- Carries the hinge of a drop-out fuse tube on the lower end of an insulator.
- Datum: centre of the insulator's end face; x outward, z toward the tube.
- End face: 54 mm across, four M8 threads on a 20 mm radius, one of them at z = 20.
- A copper strap 25 × 3 mm lies on the arm's outer side up to z = 199 and takes the current.
- The hinge sits on the strap: one M8 bolt at z = 166, and an 8.7 mm peg at z = 187 that reaches 4 mm into the arm.
- Hinge axis: x = 50, z = 224. Thrust there is about 65 N outward when closed, 110 N at worst.
- Part of the fuse holder sits across the arm's line from z = 203 upward.
- Outdoors, unpainted, 3,000 a year.

The thrust bends the arm like a cantilever, and current is not its business, so galvanised structural steel does the job. A flat plate needs no bends: it is laser-cut from 6 mm S355 and then zinc-coated.

The root is a 60 mm disc that covers the fitting's bolt circle. The weakest section cuts the upper bolt hole just above its centre, at z = 22.4, where the disc runs into the arm and 32.3 mm of width is left: 110 N × 201.6 mm / 194 mm³ = 114 MPa, against a yield of 355. The thickness also keeps the contact from wandering, since under a steady 65 N the arm gives only about 1.2 mm at the hinge axis.

Above the disc the arm is 40 mm wide, with a 45 mm head. It ends at z = 199, 4 mm short of the fuse holder. All six holes are 9 mm, which passes M8 with room for alignment and takes the 8.7 mm peg closely enough to stop the hinge turning.

CAD program (FreeCAD, mm):

```python
"""Lower arm."""

import math
import FreeCAD as App
import Part
from FreeCAD import Vector

CLEAR = {3: 3.1, 5: 5.5, 8: 9}
BOLT_R = 20
ARM_W, ARM_T, ARM_EYE, ARM_L = 40, 6, 60, 199
ARM_HEAD_W, ARM_HEAD_L = 45, 18
ARM_HOLES = (166, 187)
head_w = ARM_HEAD_W

# Outline in the YZ plane: the eye's arc runs into the sides of the arm
eye_z = math.sqrt((ARM_EYE / 2) ** 2 - (ARM_W / 2) ** 2)
neck_z = ARM_L - ARM_HEAD_L
eye = Part.Arc(
    Vector(0, -ARM_W / 2, eye_z),
    Vector(0, 0, -ARM_EYE / 2),
    Vector(0, ARM_W / 2, eye_z),
).toShape()
sides = Part.makePolygon([
    Vector(0, ARM_W / 2, eye_z),
    Vector(0, ARM_W / 2, neck_z),
    Vector(0, head_w / 2, neck_z),
    Vector(0, head_w / 2, ARM_L),
    Vector(0, -head_w / 2, ARM_L),
    Vector(0, -head_w / 2, neck_z),
    Vector(0, -ARM_W / 2, neck_z),
    Vector(0, -ARM_W / 2, eye_z),
])
outline = Part.Wire([eye] + sides.Edges)
arm = Part.Face(outline).extrude(Vector(ARM_T, 0, 0))

# Round the two top corners of the head
corners = [
    e for e in arm.Edges
    if e.CenterOfMass.z > ARM_L - 0.01 and e.BoundBox.YLength < 0.01
]
arm = arm.makeFillet(3, corners)

# Bolt circle in the eye, then the holes along the arm
holes = [(BOLT_R, 0), (0, BOLT_R), (-BOLT_R, 0), (0, -BOLT_R)]
holes += [(0, z) for z in ARM_HOLES]
for y, z in holes:
    arm = arm.cut(
        Part.makeCylinder(CLEAR[8] / 2, ARM_T + 2, Vector(-1, y, z), Vector(1, 0, 0))
    )

result = arm
Part.show(result)
```
